This block holds one arm of a six-rotor drone between the hub's plates, and the arm must come out on site. Measure radii from the hub's axis and heights from the arm's axis.

- The faces above and below lie at +13 and −16 mm.
- The 18 mm tube ends at radius 52. Its notch fits a horizontal 4 mm cross pin at 56, and an M3 lock screw enters from below at 64.
- Two 6 mm dowels at radius 46.5, 8 mm either side, locate the block in both plates.
- M3 bolts pass through at radii 39 and 81, 12 mm either side. They also hold a landing leg.
- A key reaches down through the top plate at radius 100, 12 mm to one side.
- Leads cross under the block from radius 86 outward and need 5 mm above the lower plate.

A 65 mm round stand fills the hub's middle, and the arm's tray starts at radius 127. The rotor pulls up 61 N at radius 670. We need 48 a year.

The rotor's moment is 61 N × 566 mm = 35 N m at the mouth, so the tube gets a socket 52 mm deep, bored 18.1 mm. Its floor sets the tube's depth and the cross pin its roll.

The block is milled from 6061. It fills the whole 29 mm gap, so the four bolts clamp solid metal and the leg's load doesn't bend the plates together.

To grip the tube without bending the plates, the lower half of the mouth becomes a jaw. A 4 mm cross cut at radius 86 and a 1 mm slit along one side free it, and the other side is its hinge. The jaw ends at −11 mm, which leaves the leads their 5 mm. An M3 × 16 screw, sunk 3.5 mm from above, draws it up. Thrust presses the tube against the solid upper half, so the jaw carries only the arm's weight and the grip.

The sides narrow from 32 to 26 mm between the bolts to save weight. Dowel and pin holes are 0.01 mm tight, so the pins stay in when the hub is opened.

The part in FreeCAD (millimetres):

```python
"""Side clamp. Block of a side arm, on four through bolts; a key reaches its pinch screw through the top plate."""

import math

import FreeCAD as App
import Part
from FreeCAD import Vector

LEAD_IN = 0.5
M3_CLEAR = 3.4
GAP_TOP = 13
GAP_BOTTOM = -16
HUB_GAP = GAP_TOP - GAP_BOTTOM
CLAMP_BOLT_RS, CLAMP_BOLT_Y, CLAMP_PINCH = (39, 81), 12, (100, 12)
ROOT_R = 46.5
BLOCK_END, BLOCK_SIDE, BLOCK_CORNER, BLOCK_EDGE = 104, 13, 4.5, 1.5
CLAMP_LUG, CLAMP_SIDE, CLAMP_RAMP = 5, 16, 5  # the lugs reach this far from their bolts
HOLDER_SIDE = 22.5
FOOT_END, JAW_R, JAW_Z = 86, 90, -11  # the jaw hangs clear of the plate, and the leads pass under it
SLIT = 1
CLAMP_PLAY = 0.1
HEAD_BORE = 6
HEAD_DEPTH = 3.5
PIN_FIT = 0.01
SHEAR_D = 6
SHEAR_Y = 8
TUBE_ROOT = 52
CLOCK_R = 56
CLOCK_D = 4
LOCK_R = 64
TUBE_D = 18
CLAMP_BORE = TUBE_D + CLAMP_PLAY  # drawn tube slides in until the slit is closed
SHEAR_SEATS = [(ROOT_R, SHEAR_Y), (ROOT_R, -SHEAR_Y)]


def block_plan(side):
    """Plan of an arm's block from the corners of one side: radius, across."""
    points = [Vector(r, -y, GAP_BOTTOM) for r, y in side] + [Vector(r, y, GAP_BOTTOM) for r, y in side[::-1]]
    corners = []  # start, middle and end of each corner's arc
    for i, point in enumerate(points):
        if point.x in (side[0][0], side[-1][0]):
            radius = BLOCK_EDGE
        elif abs(point.y) < BLOCK_SIDE + 0.1:
            radius = BLOCK_CORNER
        else:
            corners.append((point, None, point))
            continue
        back = (points[i - 1] - point).normalize()
        ahead = (points[(i + 1) % len(points)] - point).normalize()
        half = back.getAngle(ahead) / 2
        reach = radius / math.tan(half)
        middle = point + (back + ahead).normalize() * (radius / math.sin(half) - radius)
        corners.append((point + back * reach, middle, point + ahead * reach))

    edges = []
    for (start, middle, end), following in zip(corners, corners[1:] + corners[:1]):
        if middle is not None:
            edges.append(Part.Arc(start, middle, end).toShape())
        edges.append(Part.LineSegment(end, following[0]).toShape())
    return Part.Face(Part.Wire(edges))


def clamp_sketch():
    inner, outer = CLAMP_BOLT_RS[0] + CLAMP_LUG, CLAMP_BOLT_RS[1] - CLAMP_LUG
    return block_plan([(inner - 2 * CLAMP_LUG, CLAMP_SIDE), (inner, CLAMP_SIDE), (inner + CLAMP_RAMP, BLOCK_SIDE),
                       (outer - CLAMP_RAMP, BLOCK_SIDE), (outer, CLAMP_SIDE), (BLOCK_END, CLAMP_SIDE)])


def through_hole(x, y, radius):
    return Part.makeCylinder(radius, HUB_GAP + 2, Vector(x, y, GAP_BOTTOM - 1))


def arm_block(plan, pinch):
    """Along x from the hub's axis. The tube stops on the socket's floor, astride a cross pin that sets its rotor upright.

    The lower half of the mouth is cut free as a jaw, so that its pinch screw closes it without bending the plates.
    """
    wide = 4 * HOLDER_SIDE
    body = plan.extrude(Vector(0, 0, HUB_GAP))
    cuts = [Part.makeBox(BLOCK_END, wide, HUB_GAP, Vector(FOOT_END, -wide / 2, JAW_Z - HUB_GAP))]

    mouth, inward = Vector(BLOCK_END, 0, 0), Vector(-1, 0, 0)
    sink = CLAMP_BORE / 2 + LEAD_IN
    cuts.append(Part.makeCylinder(CLAMP_BORE / 2, BLOCK_END - TUBE_ROOT, mouth, inward))
    cuts.append(Part.makeCone(sink, 0, sink, mouth, inward))

    cuts.append(Part.makeBox(JAW_R - FOOT_END, wide, HUB_GAP, Vector(FOOT_END, -wide / 2, SLIT / 2 - HUB_GAP)))
    cuts.append(Part.makeBox(BLOCK_END, wide, SLIT, Vector(FOOT_END, 0, -SLIT / 2)))

    cuts.append(Part.makeCylinder(M3_CLEAR / 2, pinch.z, Vector(pinch.x, pinch.y, 0)))
    cuts.append(Part.makeCylinder(HEAD_BORE / 2, HEAD_DEPTH, pinch - Vector(0, 0, HEAD_DEPTH)))
    cuts.append(through_hole(pinch.x, pinch.y, 3 / 2))

    for x, y in SHEAR_SEATS:
        cuts.append(through_hole(x, y, (SHEAR_D - PIN_FIT) / 2))
    cuts.append(Part.makeCylinder((CLOCK_D - PIN_FIT) / 2, wide, Vector(CLOCK_R, -wide / 2, 0), Vector(0, 1, 0)))
    cuts.append(Part.makeCylinder(3 / 2, HUB_GAP, Vector(LOCK_R, 0, -HUB_GAP)))

    for tool in cuts:
        body = body.cut(tool)
    return body.removeSplitter()


CLAMP_PINCH_AT = Vector(*CLAMP_PINCH, GAP_TOP)
CLAMP_HOLES = [(r, s * CLAMP_BOLT_Y) for r in CLAMP_BOLT_RS for s in (1, -1)]

clamp = arm_block(clamp_sketch(), CLAMP_PINCH_AT)
for x, y in CLAMP_HOLES:
    clamp = clamp.cut(through_hole(x, y, M3_CLEAR / 2))

result = clamp.removeSplitter()
Part.show(result)
```
